Please design the lower half of the hull for a six-rotor drone, 300 a year. Datum: hull axis, with z = 0 on the plane of the arm axes, where the upper half joins it.

Six arm sleeves enter radially at 0, 60, 120 degrees and so on. Each is 45.4 mm across and 27.5 mm long, its rim stops at radius 309, and four M3 screws, at its top, bottom and both sides, sit at radius 296. Opposite sleeves must line up. Each motor pulls up with 60 N at radius 800.

A floor disc of 229 mm lies on the flat belly, whose underside is at z = -49. M4 bolts pass at (±82.5, ±51.0), (±67.5, ±50.2), (±69, 0), (-107, -22) and (-73, -22); M3 screws at (±17, 52) and (0, 21). A grommet needs 14 mm at (0, -82), an air vent 5 mm at (0, 66). Avionics inside must stay dry. Weight matters a lot.

The half has to carry six arm moments, keep rain out and stay light, so the skin itself is the frame. I press it from 0.8 mm 5052-H32, which forms and welds well. The bowl widens steadily up to the joint, so it leaves the tool straight.

The joint lies on the arm axes, where bending stress is lowest; the weld softens the sheet beside it. Each stub tapers from 63 mm near the bowl to 46.9 mm at the sleeve, with an 18 mm blend into the bowl. At the sleeve's inner end the moment is 60 N x 0.519 m = 31 N m, or at most 27 MPa, even if the wall is only 0.7 mm there. The blends are the worst place, at an estimated 110 MPa against a yield of 190.

Welding distorts the stubs, so the 45.5 mm seats are cut afterwards, in line with the opposite ones, and take 0.1 mm off the wall. The screw holes in the joint are drilled after welding too.

The model, in CadQuery:

```python
"""Body. The upper (1) or lower (-1) half; its stubs end an epoxy line short of the sleeves' rims."""

import math
import cadquery as cq

ARM_ANGLES = (60, 0, 300, 240, 180, 120)  # rotors 1 to 6; the first and the last are red, the odd ones turn clockwise
BOND = 0.2  # epoxy line
CLEAR = {2.5: 2.9, 3: 3.4, 4: 4.5}  # clearance holes by thread
BODY_WALL = 0.8  # 60 N on each motor give 110 MPa at the stubs' blends, where the sheet yields at 190, and 36 MPa beside the seam, where the weld leaves 90
SEAM_GAP = 0.1  # the weld's root gap
BELLY_Z, FLANGE_Z = -49, 50
BODY_SIDE = ((115, BELLY_Z), (142, -43), (163, -28), (173, -11), (174, 6), (166, 28), (152, FLANGE_Z), (146, 57))
STUB_ROOT_D, STUB_END, STUB_BLEND = 63, 309, 18
STUB_TAPER = (207, 286)
STUB_BORE, STUB_STOCK = 45.5, 0.1  # cut after welding, in line with the opposite stub: it takes off the root beads and what is out of round
STUB_D = STUB_BORE + 2 * (BODY_WALL - STUB_STOCK)
STUB_SCREW_X = 296
GROMMET_AT = (0, -82)
GROMMET_HOLE = 14
VENT_AT = (0, 66)
VENT_HOLE = 5
SLEEVE_L = 27.5
SEAT_DEPTH = SLEEVE_L + 5
TRACK = 606
LEG_Y = 82
LEG_SPLAY = 11
LEG_LEAN = 6
LEG_SHIN = 125
LEG_BEND = 52
LEG_BEND_R = 170
LEG_THIGH = 92
BRACKET_BOLTS = (-25, -40)
TRAY_POST_X = 69
BOARD_AT = (0, 52)
BOARD_HOLES = ((-17, 0), (17, 0), (0, -31))
MAIN_AT = (-90, -22)
MAIN_SCREW_X = 17


def polar(radius, angle):
    return radius * math.cos(math.radians(angle)), radius * math.sin(math.radians(angle))


def flank(points):
    """The side of a bowl as (r, z): it leaves the flat bottom level."""
    points = [cq.Vector(*p) for p in points]
    return cq.Edge.makeSpline(points, [cq.Vector(1, 0), (points[-1] - points[-2]).normalized()])


def inside(curve, u, depth):
    point, way = curve.positionAt(u), curve.tangentAt(u)
    return point.x - way.y * depth, point.y + way.x * depth


def at_height(curve, z, depth=0):
    """How far along the curve the line that lies depth inside it reaches the height z."""
    low, high = 0, 1
    while high - low > 1e-7:
        middle = (low + high) / 2
        low, high = (middle, high) if inside(curve, middle, depth)[1] < z else (low, middle)
    return low


def leg_bolts():
    """The bolts of the four legs' brackets, in line with the legs' tops."""
    rise, slope = 90 + LEG_SPLAY, 90 + LEG_SPLAY + LEG_BEND
    # the leg's top as (x, z) from its foot: shin, knee, thigh
    end = (cq.Vector(*polar(LEG_SHIN, rise))
           + cq.Vector(*polar(LEG_BEND_R, rise + 90)) - cq.Vector(*polar(LEG_BEND_R, slope + 90))
           + cq.Vector(*polar(LEG_THIGH, slope)))
    lean = math.sin(math.radians(LEG_LEAN))
    top = cq.Vector(TRACK / 2 + end.x, LEG_Y - end.y * lean)
    x, z = polar(1, slope)
    way = cq.Vector(-x, z * lean).normalized()
    bolts = [top + way * distance for distance in BRACKET_BOLTS]
    return [(i * p.x, j * p.y) for i in (1, -1) for j in (1, -1) for p in bolts]


BODY_FLANK = flank(BODY_SIDE)
LEG_BOLTS = leg_bolts()
TRAY_POSTS = [(-TRAY_POST_X, 0), (TRAY_POST_X, 0)]
BOARD_POSTS = [(BOARD_AT[0] + x, BOARD_AT[1] + y) for x, y in BOARD_HOLES]
PLUG_POSTS = [(MAIN_AT[0] + side * MAIN_SCREW_X, MAIN_AT[1]) for side in (-1, 1)]


def bowl(curve, wall, top):
    """A closed bowl, wall inside its skin, with a flat lid at the height top."""
    end = at_height(curve, top, wall)
    points = [*(inside(curve, end * k / 14, wall) for k in range(14)), (inside(curve, end, wall)[0], top)]
    return (
        cq.Workplane("XZ")
        .spline(points, tangents=[curve.tangentAt(0), curve.tangentAt(end)])
        .lineTo(0, top)
        .lineTo(0, points[0][1])
        .close()
        .revolve(360, (0, 0, 0), (0, 1, 0))
        .rotate((0, 0, 0), (0, 0, 1), 30)  # the seam lies between two stubs
    )


def is_stub_root(edge):
    """Whether the edge is where a stub meets the bowl."""
    center = edge.Center()
    return math.hypot(center.x, center.y) < 200 and edge.BoundingBox().zmin > -40


def body_skin(wall, stub_end):
    """The closed body with its six stubs, wall inside the outer skin."""
    thick, thin = (STUB_TAPER[0], STUB_ROOT_D / 2 - wall), (STUB_TAPER[1], STUB_D / 2 - wall)
    stub = (
        cq.Workplane("XZ")
        .moveTo(BODY_SIDE[0][0], 0)
        .lineTo(BODY_SIDE[0][0], thick[1])
        .lineTo(*thick)
        .spline([thin], tangents=[(1, 0), (1, 0)], includeCurrent=True)
        .lineTo(stub_end, thin[1])
        .lineTo(stub_end, 0)
        .close()
        .revolve(360, (0, 0, 0), (1, 0, 0))
    )
    skin = bowl(BODY_FLANK, wall, FLANGE_Z - wall)
    for angle in ARM_ANGLES:
        skin = skin.union(stub.rotate((0, 0, 0), (0, 0, 1), angle))
    return skin.edges("%BSPLINE").filter(is_stub_root).fillet(STUB_BLEND + wall)


body = body_skin(0, STUB_END - BOND).cut(body_skin(BODY_WALL, STUB_END + 1))

# lower half
body = body.cut(
    cq.Workplane("XY", origin=(0, 0, -SEAM_GAP / 2))
    .box(2 * STUB_END + 10, 2 * STUB_END + 10, 2 * FLANGE_Z, centered=(True, True, False))
)

# sleeve seats and radial screws
seat = (
    cq.Workplane(cq.Plane((STUB_END - SEAT_DEPTH, 0, 0), (0, 0, 1), (1, 0, 0)))
    .circle(STUB_BORE / 2)
    .extrude(SEAT_DEPTH)
)
side_screws = (
    cq.Workplane("XZ", origin=(STUB_SCREW_X, 0, 0))
    .circle(CLEAR[3] / 2)
    .extrude(STUB_D / 2 + 3, both=True)
)
low_screw = (
    cq.Workplane("XY", origin=(STUB_SCREW_X, 0, -STUB_D / 2))
    .circle(CLEAR[3] / 2)
    .extrude(3, both=True)
)
for angle in ARM_ANGLES:
    for tool in (seat, side_screws, low_screw):
        body = body.cut(tool.rotate((0, 0, 0), (0, 0, 1), angle))

# belly holes
for points, d in (
    (LEG_BOLTS + TRAY_POSTS + PLUG_POSTS, CLEAR[4]),
    (BOARD_POSTS, CLEAR[3]),
    ([GROMMET_AT], GROMMET_HOLE),
    ([VENT_AT], VENT_HOLE),
):
    body = body.cut(
        cq.Workplane("XY", origin=(0, 0, BELLY_Z)).pushPoints(points).circle(d / 2).extrude(3, both=True)
    )

result = body
```
